When a prosthetic knee straightens, its head should land softly, then give a little further under toe load, because that movement releases the knee's brake. Two of these parts, side by side, do this.

- Each sits in a slot with round ends in the frame's ledge: 12.6 x 8 mm, 12 mm deep, its centre 18.5 mm ahead of the knee axis.
- With the knee straight, the head's flat underside is 0.95 mm above the ledge at that point. Three degrees further it lies on the ledge.
- Together they resist with roughly 11 N m a degree.
- They stay in when the knee is bent or turned over, and can be replaced.
- Light wearers need a softer version of the same shape.
- Three million steps; 2,400 parts a year.

The travel is only 0.95 mm, so I use the slot's whole depth as spring length. The part is 12.95 mm high and meets the head with the knee straight.

TPU of about 55 Shore D should give the stiffness, which is to be tested; a softer grade in the same mould serves light wearers. Rubbery material needs room to bulge, or it turns solid. So only a foot 2.5 mm high grips the slot, 0.15 mm oversize on each side and chamfered to enter. Above it the post is 7.4 mm wide and clears the slot by 0.3 mm a side or more. At full travel the post is squeezed by 0.95 / 10.45 = 9%.

A foot without a vent closes the slot like a piston, and a millimetre above the floor the trapped air, squeezed to about 11 bar, pushes back with some 90 N, so the stop can end up too high. So a groove 1 mm wide runs down one long side of the foot, over its full height. It is 0.45 mm deep, which brings it flush with the post, and about 0.3 mm of that stays open in the slot.

At 2,400 a year a small injection mould pays. The post's 1 degree of draft lets it out, and adds clearance towards the top.

CAD program (CadQuery, mm):

```python
"""Extension stop, standing on the slot's floor at z = 0. Shore 55 D; light wearers get a softer grade. Its foot grips the slot, and its post has room to bulge there. The two give a degree for 11 N m;
at HYPER, 3 degrees past straight, they are squeezed by a tenth, and the head lands on the ledge, which takes the rest of the toe-off."""

import math
import cadquery as cq


def cos(degrees):
    return math.cos(math.radians(degrees))


def tan(degrees):
    return math.tan(math.radians(degrees))


LEAD_IN = 0.5
SOFT_PRESS = 0.3
HYPER = 3
LEDGE_Z = -15
STOP_D = 8
STOP_SPAN = 4.6
STOP_Y = -18.5
STOP_POCKET = 12
STOP_FOOT, STOP_POST_D, STOP_DRAFT = 2.5, 7.4, 1
STOP_VENT = 1  # width of the groove that lets the air out from under the foot


def nose_z(y):
    """The height of the head's underside with the knee straight, from the knee axis; y points to the rear. It rests on the stops then, and lies flat on the ledge at HYPER."""
    return LEDGE_Z / cos(HYPER) - y * tan(HYPER)


STOP_HEIGHT = STOP_POCKET + nose_z(STOP_Y) - LEDGE_Z

foot = (
    cq.Workplane("XY")
    .slot2D(STOP_SPAN + STOP_D + SOFT_PRESS, STOP_D + SOFT_PRESS)
    .extrude(STOP_FOOT)
    .faces("<Z")
    .edges()
    .chamfer(LEAD_IN)
)

# the vent, flush with the post
vent = cq.Workplane("XY", origin=(0, STOP_POST_D / 2, 0)).box(
    STOP_VENT, STOP_D, STOP_FOOT, centered=(True, False, False)
)

post = (
    cq.Workplane("XY", origin=(0, 0, STOP_FOOT))
    .slot2D(STOP_SPAN + STOP_POST_D, STOP_POST_D)
    .extrude(STOP_HEIGHT - STOP_FOOT, taper=STOP_DRAFT)
)

result = foot.cut(vent).union(post)
```
